This piece holds four upright coils of a small needle robot and anchors the three legs of its film. Heights are from the bench, radii from the centre axis.

- Coils: one on the axis, three at radius 13 mm, at 90°, 210° and 330°. Each is 11.7 mm across and weighs 19 g. A packing band 12 mm tall makes it 12.1 mm across. The band's top edge must stop at 27 mm on all four. Leads leave at the coils' lower ends. Bonding needs 2.5 mm of open gap below each band.
- Film tabs: one outside each outer coil, 10 mm wide and 10 mm long, 0.32 mm thick with adhesive. The tab's underside lies at radius 20.4 mm, its top edge at 28 mm. A 2.6 mm square hole sits 6 mm below that edge. The leg bends freely above 28 mm.

The legs press with 65 mN in all. Coils reach 73 °C in a room at 22 °C and carry switched current. Stay within radius 25 mm and leave 10 mm free above the bench for leads. We need 5 a year.

Metal would form a shorted turn round each coil, and five a year won't pay for a mould, so I print it in a resin that keeps its shape to 100 °C: a room at 30 °C already brings the coils to 81 °C.

The body runs from 12 to 28 mm: three lobes 14 mm wide and 21 mm long, joined by 6 mm hollows. The bores are 12.2 mm, leaving 0.8 mm between the central bore and its neighbours and 0.9 mm at the lobes' sides. They open downward, so coils go in pole first and no lead enters a bore. The top 1 mm narrows to 11.9 mm: the bare coil passes, the band stops at 27 mm. Counterboring all four in one set-up puts the ledges at one height. The bores reach 3 mm below each band, which covers the 2.5 mm for bonding.

Each tab lies in a recess 10.4 mm wide and 0.6 mm deep, which squares it and still leaves 1.3 mm of wall to the bore. A 2.3 mm square bump, 1.2 mm high, passes through the tab's hole and takes the leg's push.

CAD program (CadQuery, mm):

```python
"""Coil holder, the way up it is used; z = 0 is its underside, 12 mm above the bench."""

import math
import cadquery as cq

LOBES = (90, 330, 210)  # directions of coils and legs 1, 2 and 3; coil 4 is in the centre
LEAD_IN = 0.3
COIL_CIRCLE_R = 13
HOLDER_H = 16
LOBE_L, LOBE_W, HOLLOW_R, CORNER_R = 21, 14, 6, 1
BORE_D, LEDGE_D, LEDGE_H = 12.2, 11.9, 1  # each bore ends in a ledge that the coil passes and its packing band stops on
RECESS_DEPTH, RECESS_PLAY = 0.6, 0.2
BUMP_W, BUMP_H, BUMP_DROP = 2.3, 1.2, 6
LEG_W = 10
TAB_L = 10


def on_lobe(lobe, radius, z):
    """A place on a lobe's end: x runs down it, z out of it."""
    x, y = math.cos(math.radians(lobe)), math.sin(math.radians(lobe))
    return cq.Plane(origin=(radius * x, radius * y, z), xDir=(0, 0, -1), normal=(x, y, 0))


def from_axis(edge):
    return math.hypot(edge.Center().x, edge.Center().y)


COILS = [(COIL_CIRCLE_R * math.cos(math.radians(a)), COIL_CIRCLE_R * math.sin(math.radians(a))) for a in LOBES] + [(0, 0)]

arm = cq.Workplane("XY").box(LOBE_L, LOBE_W, HOLDER_H, centered=(False, True, False))
arms = [arm.rotate((0, 0, 0), (0, 0, 1), lobe) for lobe in LOBES]
holder = arms[0].union(arms[1]).union(arms[2])
holder = holder.edges("|Z").filter(lambda e: from_axis(e) > LOBE_L).fillet(CORNER_R)
holder = holder.edges("|Z").filter(lambda e: from_axis(e) < LOBE_W).fillet(HOLLOW_R)

# All four coils go in from below, pole first, so that their leads never enter a bore
bores = cq.Workplane("XY").pushPoints(COILS)
holder = (
    holder
    .cut(bores.circle(LEDGE_D / 2).extrude(HOLDER_H))
    .cut(bores.circle(BORE_D / 2).extrude(HOLDER_H - LEDGE_H))
)
holder = holder.faces("<Z").edges(cq.selectors.RadiusNthSelector(-1)).chamfer(LEAD_IN)

# On each lobe, a recess that squares the tab and a bump that it hooks on
for lobe in LOBES:
    seat = on_lobe(lobe, LOBE_L - RECESS_DEPTH, HOLDER_H)
    recess = cq.Workplane(seat).box(
        TAB_L + RECESS_PLAY, LEG_W + 2 * RECESS_PLAY, RECESS_DEPTH, centered=(False, True, False)
    )
    bump = (
        cq.Workplane(seat)
        .center(BUMP_DROP, 0)
        .box(BUMP_W, BUMP_W, BUMP_H, centered=(True, True, False))
        .faces(cq.selectors.DirectionMinMaxSelector(seat.zDir))
        .edges()
        .chamfer(LEAD_IN)
    )
    holder = holder.cut(recess).union(bump)

result = holder
```
